Design the foot that carries a robot arm's first joint on a machine frame; 1,500 a year, indoors, IP54. From the frame's face: four M8 bolts with 16 mm washers stand on a 132 mm circle at 45°, 135° and so on, with 8 mm pins at 0° and 180°; the joint's fixed flange lies at 77 mm, with a 76 mm pilot 3 mm long, twelve M4 screws on a 101 mm circle from 0°, reaching 7 mm in, and a 4 mm pin at 10°. The housing that turns above is 116 mm across; its sealing ring slides on the foot's top face, from 110.5 to 113.6 mm across, and at the joint's zero one of its marks stands at -45°, where the foot needs its own. A cable socket (M20 × 1.5, 25 mm collar) enters at 90°, 30 mm up. Inside hang two M4 earth screws on an 88 mm circle at 0° and 180°, and two M3 posts on 86 mm at 90° and 270°. A 120 × 1.5 mm disc with eight M3 screws on 113 mm and a 104 × 1.5 O-ring closes the underside. An emergency stop tilts or twists the foot with 330 N m.

Tilting by 330 N m is worst in line with two opposite floor bolts and puts 330 / 0.132 = 2.5 kN on one of them, which M8 takes easily, so the shape follows access and sealing. I choose A356, gravity die-cast and heat-treated, then machined all over. It stays bare, so the earth contacts conduct.

The foot is 149 mm across, which lets the washers overhang by only 1.7 mm, and narrows in a cone to 115 mm under the 116 mm housing. Four upright pockets let the bolts in from above. Their 8.25 mm corner radius clears the washer, and their floor lies 18 mm above the frame. Between pocket and the 102 mm bore 6.75 mm of wall remains.

The top plate is 12 mm thick, so the joint's twelve M4 threads can end blind at about 8 mm and let nothing in. Underneath, a recess 5 mm deep takes the 1.5 mm disc and 3 mm screw heads, with 0.5 mm to the frame.

CAD program (CadQuery, mm):

```python
"""Base."""

import math
import cadquery as cq

SHOULDER_HEIGHT = 152
BASE_ZERO = -45  # where the base's zero mark points
# the large joint's mounting face
FRONT, PILOT_D, RIM = 75, 76, 7
MOUNT_M, MOUNT_N, MOUNT_PCD, MOUNT_SCREW, MOUNT_DOWEL = 4, 12, 101, 14, 4
PLATE = 12  # the cast plate behind each mounting face
MARK = (2, 2.5, 0.6)  # zero marks: width, length, depth
LEAD_IN = 0.5
DOWEL_LENGTH, DOWEL_OUT = 8, 3
PIN_TIGHT = 0.02
SEAL_CORD = 1.5
SEAL_FITTED = 1.2
PILLAR_M = 3
PITCH = {3: 0.5, 4: 0.7}
CLEAR = {8: 9}
DRILL_POINT = 140
FOOT_D, FOOT_H, CONE_TOP, BASE_TOP_D = 149, 11, 65, 115
BASE_H = SHOULDER_HEIGHT - FRONT
FOOT_PCD, POCKET_FLOOR, POCKET_R = 132, 18, 8.25  # four M8 floor bolts on ISO 7089 washers
POCKET_WALL = FOOT_PCD / 2 * math.cos(math.pi / 4) - POCKET_R
FOOT_DOWEL = 8
BASE_BORE = 102
COVER_D = 120
COVER_SUNK = 5
COVER_PCD = 113
COVER_SCREWS, COVER_SEAL = 8, 104
INLET_Z = 30
INLET_Y = 64
INLET_M = 20
INLET_D = 25
EARTH_PCD, EARTH_M = 88, 4
BRIDGE_PCD = 86


def ring_of(count, pcd, z, start=0, down=False):
    """Places on a bolt circle; each one's z points out of the face."""
    face = cq.Plane(origin=(0, 0, z), xDir=(1, 0, 0), normal=(0, 0, -1 if down else 1))
    return cq.Workplane(face).polarArray(pcd / 2, start, 360, count)


def drilled(places, d, depth):
    return places.circle(d / 2).extrude(-depth)


def blind(places, d, depth, drill_d, drill_depth):
    """A blind hole with the drill that goes before its tap or reamer."""
    tip = drill_depth + drill_d / 2 / math.tan(math.radians(DRILL_POINT / 2))
    tool = (
        cq.Workplane("XZ")
        .polyline([(0, 0), (d / 2, 0), (d / 2, -depth), (drill_d / 2, -depth), (drill_d / 2, -drill_depth), (0, -tip)])
        .close()
        .revolve(360, (0, 0, 0), (0, 1, 0))
        .val()
    )
    return places.eachpoint(lambda place: tool.moved(place), True)


def tapped(places, d, depth):
    return blind(places, d, depth, round(d - PITCH[d] + 0.01, 1), depth + 1.6 * PITCH[d])


def reamed(places, d, depth):
    return blind(places, d, depth, round(d - 0.2, 1), depth + 0.6)


cover, bore, pilot = COVER_D / 2 + 0.3, BASE_BORE / 2, PILOT_D / 2
seal, rebate = COVER_SEAL / 2 + SEAL_CORD + 0.1, COVER_SUNK + SEAL_FITTED
foot, top = FOOT_D / 2, BASE_TOP_D / 2

base = (
    cq.Workplane("XZ")
    .polyline([
        (cover, LEAD_IN), (cover + LEAD_IN, 0),
        (foot - 1, 0), (foot, 1), (foot, FOOT_H),
        (top, CONE_TOP), (top, BASE_H - 0.3), (top - 0.3, BASE_H),
        (pilot + LEAD_IN, BASE_H), (pilot, BASE_H - LEAD_IN), (pilot, BASE_H - PLATE),
        (bore - 2, BASE_H - PLATE), (bore, BASE_H - PLATE - 2), (bore, rebate),
        (seal, rebate), (seal, COVER_SUNK), (cover, COVER_SUNK),
    ])
    .close()
    .revolve(360, (0, 0, 0), (0, 1, 0))
)

# pockets over the floor bolts
pockets = (
    cq.Workplane("XY", origin=(0, 0, POCKET_FLOOR))
    .rarray(2 * POCKET_WALL + 40, 2 * POCKET_WALL + 40, 2, 2)
    .rect(40, 40)
    .extrude(BASE_H)
    .edges("|Z")
    .fillet(POCKET_R)
)
base = base.cut(pockets)

# the face that carries the joint: a ring of threads, a dowel hole and the zero mark
width, length, depth = MARK
base = (
    base
    .cut(tapped(ring_of(MOUNT_N, MOUNT_PCD, BASE_H), MOUNT_M, MOUNT_SCREW - RIM + 1.6 * PITCH[MOUNT_M]))
    .cut(reamed(ring_of(1, MOUNT_PCD, BASE_H, 120 / MOUNT_N), MOUNT_DOWEL - PIN_TIGHT, DOWEL_LENGTH - DOWEL_OUT))
    .cut(drilled(ring_of(1, BASE_TOP_D + width - 2 * depth, BASE_H, BASE_ZERO), width, length))
    .cut(drilled(ring_of(2, EARTH_PCD, BASE_H, 180), EARTH_M, PLATE))
    .cut(drilled(ring_of(2, BRIDGE_PCD, BASE_H, 90), PILLAR_M, PLATE))
)

# floor bolts, floor dowels and cover screws
base = (
    base
    .cut(drilled(ring_of(4, FOOT_PCD, 0, 45, down=True), CLEAR[8], POCKET_FLOOR))
    .cut(reamed(ring_of(2, FOOT_PCD, 0, down=True), FOOT_DOWEL, 8))
    .cut(tapped(ring_of(COVER_SCREWS, COVER_PCD, COVER_SUNK, 22.5, down=True), 3, 6))
)

# cable inlet
inlet = cq.Workplane("XZ", origin=(0, INLET_Y, INLET_Z))
base = (
    base
    .cut(inlet.circle((INLET_D + 1) / 2).extrude(-10))
    .cut(inlet.circle(INLET_M / 2).extrude(15))
)

result = base
```
